Two opposite jaws of a tube chuck each need a carrier, 240 a year, that moves 50 mm outward from the shut position described here. Ahead of the floor's front face the chuck head's guide slot is 40 mm wide, and 56 mm between 10 and 23 mm; crossing carriers have wings 55 mm wide at 26 to 39 mm that reach the axis, and the jaw sits at 56 mm with an 8 mm cross groove at radius 38.5 mm and M6 screws at 29 and 48 mm. Through a floor window 37 mm wide from radius 26 mm, a 10 mm pin at radius 42 mm, 28 mm behind that face, links it to a 19.6 mm fork, which reaches 13.2 mm ahead at radius 65 mm and loads the pin with 2,356 N forward and as much inward; it may reach radius 65 mm and 55 mm behind the face, and is greased from its outer end.

The pin pulls behind the floor while the jaw presses well ahead of it, so the carrier tends to tip. Its wings are therefore 63.5 mm long and reach to 0.5 mm from the axis. It is milled from 42CrMo4, with all sliding faces cut in one set-up, and nitrided against wear.

- **Body:** it starts at radius 29 mm, 1.5 mm clear of the crossing wings. Above those wings a nose reaches in to 21 mm, which puts metal round the inner jaw screw.
- **Tail:** 36 mm wide with a 20 mm gap for the fork. Its two prongs, 8 x 21 mm, hold the pin tight in 9.97 mm holes. The inward force bends their root, 28.2 mm away, with 2,356 x 28.2 / (2 x 8 x 21² / 6) = 56 MPa.
- **Tongue:** 7.9 mm wide and 2 mm high, it takes the jaw's radial force off the screws.
- **Grease:** an M6 nipple thread in the outer end leads to a 6 mm cross drilling that opens on both flanks.

The part in FreeCAD (millimetres):

```python
"""Low rear slide."""

import FreeCAD as App
import Part
from FreeCAD import Vector

PITCH = {3: 0.5, 4: 0.7, 5: 0.8, 6: 1, 8: 1.25, 10: 1.5, 12: 1.75, 16: 2, 30: 3.5}  # ISO 261 coarse
CORE = {3: 2.5, 4: 3.3, 5: 4.2, 6: 5, 8: 6.8, 10: 8.5, 12: 10.2, 16: 14, 30: 26.5}  # tap drills
PIN_PRESS = 0.03
SLIDING = 0.1
PINION_SEAT = 35
GEAR_W = 30
WALL_X = (215, 415)
REAR_GEAR_X = WALL_X[1] + PINION_SEAT
BARREL_X = (REAR_GEAR_X + GEAR_W, 950)
HEAD_L = 55
JAW_SLOT = 40
JAW_TEE = 56
JAW_TEE_Z = ((10, 23), (26, 39))  # the wings of one pair of slides pass over those of the other
WEDGE_GAP = 20
JAW_PIN_X, JAW_PIN_R, JAW_PIN_D = 922, 42, 10
SLIDE_R = (21, 64)
JAW_W = 36
JAW_SCREW_R = (29, 48)
SLIDE_TAIL_R, SLIDE_BODY_R, SLIDE_WING_R, SLIDE_SOLE, SLIDE_SLOT_Z = (31, 52), 29, 0.5, 0.2, 14
SLIDE_NOSE_Z, REAR_GREASE_DEEP, GREASE_WAY = 40, 14, 6
TENON_R, TENON_W, TENON_H = sum(JAW_SCREW_R) / 2, 8, 2  # locates a jaw on its slide and takes its force
X, Y, Z = Vector(1, 0, 0), Vector(0, 1, 0), Vector(0, 0, 1)


def both(size):
    """The two ends of a size that lies about zero."""
    return (-size / 2, size / 2)


def block(x, y, z):
    return Part.makeBox(x[1] - x[0], y[1] - y[0], z[1] - z[0], Vector(x[0], y[0], z[0]))


def rod(d, start, end, place, way):
    return Part.makeCylinder(d / 2, end - start, place + way * start, way)


def tap(place, way, d, depth):
    """Blind threads under a face, drilled two pitches deeper."""
    return [rod(d, -depth, 0, place, way), rod(CORE[d], -depth - 2 * PITCH[d], 0, place, way)]


def grease_way(nipple, deep, width):
    """A thread M6 for a nipple, and so deep under it a drilling along the piece's y to both flanks."""
    return [
        rod(6, -7, 0, nipple, X),
        rod(CORE[6], -deep, 0, nipple, X),
        rod(GREASE_WAY, *both(width), nipple - X * deep, Y),
    ]


def slot(bottom, top, width, length):
    """A slot along x, open below and round about its top centre."""
    a, b = both(width)
    p1, p2 = Vector(0, a, bottom), Vector(0, a, top)
    p3, p4 = Vector(0, b, top), Vector(0, b, bottom)
    wire = Part.Wire([
        Part.LineSegment(p1, p2).toShape(),
        Part.Arc(p2, Vector(0, 0, top + width / 2), p3).toShape(),
        Part.LineSegment(p3, p4).toShape(),
        Part.LineSegment(p4, p1).toShape(),
    ])
    return Part.Face(wire).extrude(X * length)


REAR_NIPPLE = Vector(SLIDE_R[1], 0, sum(JAW_TEE_Z[1]) / 2)
tee = JAW_TEE_Z[0]

pin, face = JAW_PIN_X - BARREL_X[1], HEAD_L + 1
slide = block((SLIDE_BODY_R, SLIDE_R[1]), both(JAW_SLOT - SLIDING), (SLIDE_SOLE, face))
slide = slide.multiFuse([
    block(SLIDE_R, both(JAW_SLOT - SLIDING), (SLIDE_NOSE_Z, face)),
    block((SLIDE_WING_R, SLIDE_R[1]), both(JAW_TEE - 1), (tee[0] + SLIDING / 2, tee[1] - SLIDING / 2)),
    block([TENON_R + r for r in both(TENON_W - SLIDING)], both(JAW_SLOT - SLIDING), (face, face + TENON_H)),
    block(SLIDE_TAIL_R, both(JAW_W), (pin - JAW_PIN_D, SLIDE_SOLE)),
]).removeSplitter()

cuts = [slot(2 * pin, SLIDE_SLOT_Z, WEDGE_GAP, SLIDE_R[1])]
cuts.append(rod(JAW_PIN_D - PIN_PRESS, *both(JAW_W), Vector(JAW_PIN_R, 0, pin), Y))
for r in JAW_SCREW_R:
    cuts += tap(Vector(r, 0, face), Z, 6, 11)
cuts += grease_way(REAR_NIPPLE, REAR_GREASE_DEEP, JAW_TEE)
for tool in cuts:
    slide = slide.cut(tool)

result = slide.removeSplitter()
Part.show(result)
```
